The last gear of a vacuum robot's brush drive also has to hold and turn one end of the brush roller, which the owner tilts out for cleaning. With z outward from the gearbox's base plane, a nylon pinion of module 0.8, 17 teeth and +0.35 shift runs 20 mm away between z 2.4 and 6.8; the reduction is 33:17. A sealed ball bearing, 12 mm bore and 4 mm wide, sits at z −3.8 to 0.2. A blind bush of 5.2 mm bore in the cover runs from z 7.6 to 11.7. The roller's end face is at z −10.2 and carries a 7 mm square of ABS with corners of 1.3 mm radius, parallel for 2.4 mm and then tapering to its tip at z −3.8. The speed is 1,200 rpm, the torque 0.05 N m and 0.2 N m in a jam. 50,000 a year.

Gear, shaft and coupling become one acetal moulding, so nothing can slip between them and hair has only one way to the gears, through the sealed bearing. The 0.3 mm gap at the roller's face leads only into the blind socket.

The wheel has 33 teeth and is 4 mm wide. A ring hollow 2 mm deep thins its middle to 2 mm. A collar 13.4 mm across bears on the bearing's inner ring, and the journal is 12.04 mm for a light press. A 5 mm stub runs in the cover's bush, so the shaft is held on both sides of the teeth. The stub ends 0.7 mm short of the bush's floor, which leaves room for the gate's mark.

The socket is 7.3 mm square, loose enough for the roller to tilt in. It grips 2.1 mm of the parallel part. Being loose, the square touches only along its four rounded corners, 2 mm off the middle of each side; in a jam each presses with 24 N, and that means about 65 MPa at the line of contact. Acetal bears it, as it yields in such a contact only above some 100 MPa. The roller's ABS yields there at some 70 MPa, so it has little to spare, and its corners may flatten slightly. The socket runs on to z 4.4, deeper than the roller needs, so the shaft isn't a thick lump that would shrink out of round.

The part in CadQuery (millimetres):

```python
"""Brush drive gear."""

import math
import cadquery as cq

DRAFT = 0.6
ROLLER_Y = (-71, 75.5)
ROLLER_SQUARE = 7
HEAD_Y = 83
BRUSH_STAGES = [(0.8, 33, 17), (0.6, 45, 12)]
BRUSH_CASE_DEPTH = 11
BRUSH_BEARING = (12, 18, 4)


def polar(r, angle, at=(0, 0)):
    return at[0] + r * math.cos(math.radians(angle)), at[1] + r * math.sin(math.radians(angle))


SHIFT, BACKLASH, PRESSURE_ANGLE = 0.35, 0.08, 20  # backlash in modules, off each gear


def teeth(plane, module, count, shift):
    """The outline of an involute spur gear with one tooth on +x."""
    pressure, pitch_r = math.radians(PRESSURE_ANGLE), module * count / 2
    base_r, root_r, tip_r = pitch_r * math.cos(pressure), pitch_r + module * (shift - 1.25), pitch_r + module * (shift + 1)
    involute = lambda a: math.tan(a) - a
    at_base = (math.pi / 2 + 2 * shift * math.tan(pressure) - BACKLASH) / count + involute(pressure)
    half = lambda r: math.degrees(at_base - involute(math.acos(min(base_r / r, 1))))
    start_r = base_r if base_r > root_r + 0.1 else root_r
    mid_r = (start_r + tip_r) / 2
    outline = plane
    for k in range(count):
        flank_at = lambda r, s, k=k: polar(r, 360 * k / count + s * half(r))
        outline = outline.lineTo(*flank_at(root_r, -1)) if k else outline.moveTo(*flank_at(root_r, -1))
        if start_r > root_r:
            outline = outline.lineTo(*flank_at(start_r, -1))
        outline = (
            outline.threePointArc(flank_at(mid_r, -1), flank_at(tip_r, -1))
            .lineTo(*flank_at(tip_r, 1))
            .threePointArc(flank_at(mid_r, 1), flank_at(start_r, 1))
        )
        if start_r > root_r:
            outline = outline.lineTo(*flank_at(root_r, 1))
    return outline.close()


BRUSH_CASE_Y = HEAD_Y + 0.2
BRUSH_LOW = (2.4, 6.4)
BRUSH_STUB_D = 5
JOURNAL_D = BRUSH_BEARING[0]
JOURNAL_Z = (-3.8, -3.8 + BRUSH_BEARING[2])
CORE_Z = (-BRUSH_CASE_Y - ROLLER_Y[1], -BRUSH_CASE_Y - ROLLER_Y[0])
PLUG_T = 2


def make_brush_drive_gear():
    end = CORE_Z[1] + PLUG_T + 0.3
    low, high = BRUSH_LOW
    module, count, _ = BRUSH_STAGES[0]
    lean = math.tan(math.radians(1))

    wheel = teeth(cq.Workplane("XY", origin=(0, 0, low)), module, count, -SHIFT).extrude(high - low)

    floor = low + 2
    inset = (high - floor) * lean
    recess = (
        cq.Workplane("XZ")
        .polyline([
            (JOURNAL_D / 2, high),
            (19 / 2, high),
            (19 / 2 - inset, floor),
            (JOURNAL_D / 2 + inset, floor),
        ])
        .close()
        .revolve(360, (0, 0), (0, 1))
    )

    shoulder_r, journal_r, shank_r = (JOURNAL_D + 1.4) / 2, (JOURNAL_D + 0.04) / 2, (JOURNAL_D - 0.1) / 2
    shaft = (
        cq.Workplane("XZ")
        .polyline([
            (0, low),
            (shoulder_r, low),
            (shoulder_r, JOURNAL_Z[1]),
            (journal_r, JOURNAL_Z[1]),
            (journal_r, JOURNAL_Z[0]),
            (shank_r, JOURNAL_Z[0]),
            (shank_r - (JOURNAL_Z[0] - end) * lean, end),
            (0, end),
        ])
        .close()
        .revolve(360, (0, 0), (0, 1))
    )

    # it ends short of its bush's floor, to leave room for the gate's vestige
    stub = cq.Workplane("XY", origin=(0, 0, high)).circle(BRUSH_STUB_D / 2).extrude(BRUSH_CASE_DEPTH - high)

    square = cq.Sketch().rect(ROLLER_SQUARE + 0.3, ROLLER_SQUARE + 0.3).vertices().fillet(0.8)
    socket = cq.Workplane("XY", origin=(0, 0, end)).placeSketch(square).extrude(high - 2 - end, taper=DRAFT)
    pin_hole = cq.Workplane("XY", origin=(0, 0, high)).circle(2 / 2).extrude(BRUSH_CASE_DEPTH - high)

    return wheel.cut(recess).union(shaft).union(stub).cut(socket).cut(pin_hole)


result = make_brush_drive_gear()
```
